This arm joins a walking exoskeleton's back block to one hip drive. Right side, narrowest setting; x from the wearer's middle, y forward from the hip axis, z from the arm's mid-height.

- **Block:** a channel 74.2 high, open to the rear, from x = 36 to 108, floor at y = -144. M6 screws come from the front at x = 78 and 93, z = ±22. A 3.8 mm pin from above at x = 102, y = -149 reaches down to z = 32.
- **Hip plate:** lies against the arm at x = 179, with M6 screws from inside at y = -90 and -72, z = ±23.
- **Settings:** the arm must also fit 15 and 30 mm farther out.
- **Cables:** an 8 mm motor harness crosses from behind to in front near x = 145. A cable clip needs one M3 on the rear face at x = 175, y = -121, z = 27.

The hip puts in 95 N m about x. Each unit has a right and a left arm: 100 a year.

Seat and hip plate stand at right angles, so the arm is a 10 mm strip, 74 high, swept forward by about 30° between them. I mill it from 7075-T6: the sweep from above and below, the window from behind. At 100 a year that needs no die.

Four columns of M6 threads, 15 mm apart, give the three settings with two columns in use each time. Three pin holes follow the same step. Everything is symmetric about mid-height, pin holes and clip threads included, so the same piece turned over serves the left side.

A window up to 44 high passes the harness and saves weight. It leaves two straps 15 × 10 mm. The 95 N m has 83 N m of twist along the sweep, which puts 83 / 0.059 = 1.4 kN across each strap. Over a 41 mm opening that bends them to about 115 MPa, far below yield. The arm is tumbled and anodised.

The model, in FreeCAD:

```python
"""Pelvic arm. The same piece on both sides; its rows of holes set the hip plates 342, 372 or 402 apart."""

import math
import FreeCAD as App
import Part
from FreeCAD import Vector

SIDES = {1: "right", -1: "left"}
HIP_HEIGHT = 921
UP = Vector(0, 0, 1)
DRILL_POINT = 118
HIP_X = 179
PLATE_ARM_SCREWS = [(x, y) for x in (-90, -72) for y in (79, 125)]
BACK_Y = -156
PELVIS_HEIGHT = 1023
ARM_H, ARM_T, ARM_PATH = 74, 10, [(42, -149, 0), (115, -149, 25), (184, -110, 14), (184, -62, 0)]
ARM_WINDOW = [(120, -4, 10), (134, -22, 11), (170, -22, 12), (170, 22, 12), (134, 22, 11), (120, 4, 10)]
ARM_SCREW_X = (78, 93)
ARM_SCREW_Y = 22
WIDTH_STEP = 15
WIDTH_PIN_X = 102
WIDTH_SETTINGS = 3
CLIP_AT = (66, 27)


def through_hole(d, at, way, depth):
    """Cutter for a hole through a wall, 1 mm longer than the wall at both ends."""
    return Part.makeCylinder(d / 2, depth + 2, at - way, way)


def blind_hole(d, at, way, depth):
    """Cutter for a drilled hole with the cone of the drill's point."""
    point = d / 2 / math.tan(math.radians(DRILL_POINT / 2))
    cone = Part.makeCone(d / 2, 0, point, at + way * depth, way)
    return Part.makeCylinder(d / 2, depth, at, way).fuse(cone)


def corner(before, at, after):
    """Start, middle and end of the arc that rounds a corner (x, y, radius), and the angle turned to the left."""
    a, p, b = (Vector(q[0], q[1], 0) for q in (before, at, after))
    u, v, r = (p - a).normalize(), (b - p).normalize(), at[2] if len(at) > 2 else 0
    turn = math.atan2(u.cross(v).z, u.dot(v))
    if not r:
        return p, p, p, turn
    run = r * math.tan(abs(turn) / 2)
    return p - u * run, p + (v - u).normalize() * (r / math.cos(turn / 2) - r), p + v * run, turn


def outline(points):
    """A face from corners (x, y) or (x, y, radius)."""
    arcs = [corner(points[k - 1], p, points[(k + 1) % len(points)]) for k, p in enumerate(points)]
    edges = []
    for (a, m, b, _), following in zip(arcs, arcs[1:] + arcs[:1]):
        if (a - b).Length > 1e-6:
            edges.append(Part.Arc(a, m, b).toShape())
        if (b - following[0]).Length > 1e-6:
            edges.append(Part.LineSegment(b, following[0]).toShape())
    return Part.Face(Part.Wire(edges))


def strip(path, t):
    """The edge view of a strip of thickness t, bent along a centre line of corners (x, y, radius)."""
    points = [Vector(q[0], q[1], 0) for q in path]
    normals = [UP.cross((b - a).normalize()) for a, b in zip(points, points[1:])]

    def flank(off):
        first, last = points[0] + normals[0] * off, points[-1] + normals[-1] * off
        out = [(first.x, first.y)]
        for k in range(1, len(path) - 1):
            turn = corner(*path[k - 1:k + 2])[3]
            p = points[k] + (normals[k - 1] + normals[k]).normalize() * (off / math.cos(turn / 2))
            out.append((p.x, p.y, path[k][2] - math.copysign(1, turn) * off))
        return out + [(last.x, last.y)]
    return outline(flank(t / 2) + flank(-t / 2)[::-1])


ARM_START, ARM_END = (Vector(q[0], q[1], 0) for q in ARM_PATH[1:3])
ARM_RUN = (ARM_END - ARM_START).normalize()
ARM_NORMAL = ARM_RUN.cross(UP)
CLIP_SEAT = ARM_START + ARM_RUN * CLIP_AT[0] + ARM_NORMAL * (ARM_T / 2)

PELVIC_ARM_HOLES = [through_hole(3, CLIP_SEAT + UP * (s * CLIP_AT[1]), ARM_NORMAL * -1, ARM_T) for s in SIDES]
PELVIC_ARM_HOLES += [through_hole(6, Vector(ARM_SCREW_X[1] - k * WIDTH_STEP, ARM_PATH[0][1] - ARM_T / 2, z), Vector(0, 1, 0), ARM_T)
                     for k in range(WIDTH_SETTINGS + 1) for z in (-ARM_SCREW_Y, ARM_SCREW_Y)]
PELVIC_ARM_HOLES += [through_hole(6, Vector(HIP_X + ARM_T, x, y + HIP_HEIGHT - PELVIS_HEIGHT), Vector(-1, 0, 0), ARM_T)
                     for x, y in PLATE_ARM_SCREWS]
PELVIC_ARM_HOLES += [blind_hole(4, Vector(WIDTH_PIN_X - k * WIDTH_STEP, ARM_PATH[0][1], s * ARM_H / 2), Vector(0, 0, -s), 6)
                     for s in SIDES for k in range(WIDTH_SETTINGS)]

arm = strip(ARM_PATH, ARM_T).translated(Vector(0, 0, -ARM_H / 2)).extrude(Vector(0, 0, ARM_H))

window = outline(ARM_WINDOW).rotated(Vector(0, 0, 0), Vector(1, 0, 0), 90)
window = window.translated(Vector(0, -100, 0)).extrude(Vector(0, BACK_Y + 100, 0))

result = arm.cut(window).cut(PELVIC_ARM_HOLES)
Part.show(result)
```
